The top of an autoclave's cabinet, round the chamber's mouth. Wet bottles are lifted across it. Datum: chamber axis, z = 0 on the top face, front at negative y.

- Cabinet: outer faces at x = -220 and 312, y = -216 and 220; its lips support the deck at z = -1. Screw holes in the sides at y = -98 and 102, z = -15.
- The right side panel must drop out downward with the deck in place.
- Trim ring round the mouth: lands of 183.25 radius, which need 0.5 mm of play when hot; snaps grip 1.3 mm and reach radius 184.55.
- Pegs of 4 mm: (288, -155), (248, -195), (-156, -195), (-196, -155), (±100, 195).
- A hinge bracket, x = ±69, passes out at the rear.
- A steel strike is bonded on at (0, -200); a magnet pulls it with 45 N.
- Culture media, hot drips, ethanol. 1,500 a year.

Media and hot water land here daily, and paint would wear at the mouth, so the deck is bare 304, polished. One millimetre suits the trim ring's snaps. It is laser-cut and bent from one blank.

Skirts 24 mm deep turn down on all four sides and lead drips outside the panels. Side and rear skirts lie against the cabinet. The front one stands 3 mm clear of the panel. A side panel only tucks up behind its skirt, so with its screws out it can drop free. The side skirts carry 4.5 mm screw holes at z = -15.

The mouth's opening has a radius of 183.75, which gives the ring's lands their 0.5 mm and still leaves 0.8 mm of catch under the edge when the ring is centred. In front a strip of about 36 mm remains, wide enough for the strike.

The rear skirt is cut away over x = ±71 for the hinge bracket. Six 4.4 mm holes take the pegs.

The part in FreeCAD (millimetres):

```python
"""Deck."""

import FreeCAD as App
import Part
from FreeCAD import Vector

WIDTH, DEPTH, CENTRE_X = 532, 436, 46
LEFT, RIGHT = CENTRE_X - WIDTH / 2, CENTRE_X + WIDTH / 2
FRONT = -216
REAR = FRONT + DEPTH
MIDDLE_Y = FRONT + DEPTH / 2
DECK_Z = 950
SHEET = 1
DECK_DROP = 24
DECK_NOSE = 4
DECK_SCREW_YS, DECK_SCREW_Z = (MIDDLE_Y - 100, MIDDLE_Y + 100), 935
CLEAR_4 = 4.5
ROOT_R = 1.25
PEG_D = 4
CAP_PEGS = [(-25, 65), (-65, 25)]
TRIM_IN = 179
TRIM_WALL = 3
TRIM_PLAY = 0.5
DECK_HOLE_R = TRIM_IN + TRIM_WALL + ROOT_R + TRIM_PLAY
DRIP_PEGS = [(-100, 195), (100, 195)]
HINGE_GAP = 142
DOWN = Vector(0, 0, -1)
TO_RIGHT, TO_REAR = Vector(1, 0, 0), Vector(0, 1, 0)


def block(xs, ys, zs):
    return Part.makeBox(xs[1] - xs[0], ys[1] - ys[0], zs[1] - zs[0], Vector(xs[0], ys[0], zs[0]))


def rounds(d, length, points, way):
    return [Part.makeCylinder(d / 2, length, p, way) for p in points]


def round_top(shape, way, radius):
    """A block with its two top edges along way rounded."""
    middle = shape.CenterOfMass.z
    edges = [
        e for e in shape.Edges
        if e.CenterOfMass.z > middle and abs(e.tangentAt(e.FirstParameter).dot(way)) > 0.99
    ]
    return shape.makeFillet(radius, edges)


def spot(place, *point):
    """Where a point of a piece lies once the piece is in its place."""
    return place.multVec(Vector(*point))


CAPS = [
    App.Placement(Vector(RIGHT + SHEET, FRONT - DECK_NOSE, DECK_Z), App.Rotation()),
    App.Placement(Vector(LEFT - SHEET, FRONT - DECK_NOSE, DECK_Z), App.Rotation(Vector(0, 0, 1), -90)),
]
PEGS = [spot(cap, *peg, 0) for cap in CAPS for peg in CAP_PEGS] + [Vector(*peg, DECK_Z) for peg in DRIP_PEGS]

left, right, front, rear, bend = LEFT - SHEET, RIGHT + SHEET, FRONT - DECK_NOSE, REAR + SHEET, 2 * SHEET

# Sheet with its left and right sides folded down
span = (front + bend, rear - bend)
outside = round_top(block((left, right), span, (-DECK_DROP, 0)), TO_REAR, 2 * SHEET)
inside = round_top(block((left + SHEET, right - SHEET), span, (-DECK_DROP, -SHEET)), TO_REAR, SHEET)
sides = outside.cut(inside)

# Sheet with its front and rear folded down
span = (left + 3, right - 3)
outside = round_top(block(span, (front, rear), (-DECK_DROP, 0)), TO_RIGHT, 2 * SHEET)
inside = round_top(block(span, (front + SHEET, rear - SHEET), (-DECK_DROP, -SHEET)), TO_RIGHT, SHEET)
ends = outside.cut(inside)

deck = sides.fuse(ends).removeSplitter()
deck = deck.cut(block((-HINGE_GAP / 2, HINGE_GAP / 2), (rear - bend - 1, rear), (-DECK_DROP, 0)))

holes = [Part.makeCylinder(DECK_HOLE_R, DECK_DROP, Vector(0, 0, 0), DOWN)]
holes += rounds(PEG_D + 0.4, SHEET, [Vector(p.x, p.y, 0) for p in PEGS], DOWN)
holes += rounds(CLEAR_4, right - left, [Vector(left, y, DECK_SCREW_Z - DECK_Z) for y in DECK_SCREW_YS], TO_RIGHT)
for hole in holes:
    deck = deck.cut(hole)

result = deck.removeSplitter()
Part.show(result)
```
